The low frame of an outdoor patrol robot has two parallel main rails of 25.4 mm square tube in aluminium 6061-T6. Arms reach out from the rails to carry a 30 kg battery on each side. Something must join the rails so that they don't roll under this load.

- The facing sides of the rails are 64.6 mm apart.
- Joints are needed 302, 594 and 722 mm behind the front axle. The first two are in line with the arms.
- On a 3 g bump each arm brings 75 N m of bending, which must pass across to the opposite arm.
- A floor lies on the rails, so nothing may stand above their top faces.
- Road spray reaches the joint.
- 300 a year.

The bending from the left arm meets that from the right, so the tie works as the middle of one continuous beam. It should have the same depth as the arms and lie flush with the rails.

I use the rails' own stock: 6061-T6 square tube, 25.4 mm with a 4.76 mm wall. With its rounded corners its section modulus is about 2,230 mm³, so 75 N m gives 34 MPa. With a 2 mm wall it would be 59 MPa, which leaves little for fatigue beside a weld in this alloy.

The piece is sawn square to 64.6 mm and welded between the rails. It has no holes, because nothing is screwed to it. Being the same alloy, it is anodised with the frame against the spray.

The part in CadQuery (millimetres):

```python
"""Cross tie. The origin is the middle of its right end; y runs across the robot to the left rail, and z is up."""

import cadquery as cq

TUBE = 25.4
TUBE_WALL = 4.76
TUBE_R = 3
RAIL_X = 45
RAIL_GAP = 2 * RAIL_X - TUBE

length = RAIL_GAP
wall = TUBE_WALL
bore = TUBE - 2 * wall

tube = (
    cq.Workplane("XZ")
    .rect(TUBE, TUBE)
    .extrude(-length)
    .edges("|Y")
    .fillet(TUBE_R)
    .cut(cq.Workplane("XZ").rect(bore, bore).extrude(-length))
)

result = tube
```
